The electronics of an outdoor charger sit in a plastic case of two halves, and this seal keeps rain out of the seam (IP54).

It lies in a groove 3.2 mm wide and 2 mm deep in the rear half; the front half closes it with a flat flange. With x from the centre line and y up from the charger's foot, the groove's middle line runs up the sides at x ±72.4 mm and across the top at y 212.4 mm. Below y 57.3 mm it follows two flanks at 38° to a rounded foot of radius 43.4 mm, lowest at y 12.5 mm. The other corners have a radius of 8.4 mm.

Only six small screws close the case. Between them the seam can open by an estimated 0.8 mm when someone lifts a plug in the socket. −30 to +40 °C, 100,000 cases a year.

The seam moves, so the seal must follow it with little force. Soft closed-cell EPDM foam does that where a solid cord would push the halves apart between the screws.

The section is 3 mm wide and 4 mm high. At 3 mm high it would be squeezed by only 1 mm in the 2 mm groove, and while new it would stay in contact as the seam opens by 0.8 mm. That leaves 0.2 mm, which is too little: foam held squeezed takes a set, and at a common 25% of the squeeze it would lose 0.25 mm, so the seam would gape by 0.05 mm. At 4 mm it is squeezed by 2 mm, or 50%, loses 0.5 mm to the same set and keeps 0.7 mm in hand with the seam open. The joint still needs a spray test with a plug lifted, on foam aged in the closed case, and a look that the flanges close fully between the screws. The width leaves 0.1 mm a side in the groove, so it drops in without stretching.

It is cut as a closed ring in one stroke of a steel-rule die. Strip would waste less sheet but would leave a butt joint to leak. The height costs a second thickness of sheet, as the socket's gasket, of the same foam, is 3 mm thick.

The model, in OpenSCAD:

```openscad
// Shell seal. Soft closed-cell EPDM, ASTM D1056 2A1, which follows the shells as they flex between their screws

$fn = 360;

SHELL = 2.2;
FLANGE = 3;
MODULE_X = 72;
MODULE_TOP = 212;
MODULE = [[0, 1.4, 43], [MODULE_X, 57.5, 8], [MODULE_X, MODULE_TOP, 8]];  // x, y, corner radius
SEAL_W = 3;
SEAL_H = 4;  // 2 above the groove, to seal the open seam even when the foam has set

function both(half) = concat(half, [
    for (i = [len(half) - 1 : -1 : 0])
        if (half[i][0] != 0) [-half[i][0], half[i][1], half[i][2]]
]);

function xy(c) = [c[0], c[1]];
function unit(v) = v / norm(v);

// Centre of the arc that rounds corner c between its neighbours a and b
function arc_centre(a, c, b) =
    let (u = unit(xy(a) - xy(c)), v = unit(xy(b) - xy(c)))
    xy(c) + (u + v) * c[2] / abs(cross(u, v));

// A convex outline with rounded corners, moved inwards by inset
module rounded(corners, inset = 0) {
    n = len(corners);
    hull()
        for (i = [0 : n - 1])
            translate(arc_centre(corners[(i + n - 1) % n], corners[i], corners[(i + 1) % n]))
                circle(r = corners[i][2] - inset);
}

// A band along the middle of the seam.
module module_band(width) {
    middle = (SHELL - FLANGE) / 2;
    difference() {
        rounded(both(MODULE), middle - width / 2);
        rounded(both(MODULE), middle + width / 2);
    }
}

linear_extrude(height = SEAL_H)
    module_band(SEAL_W);
```
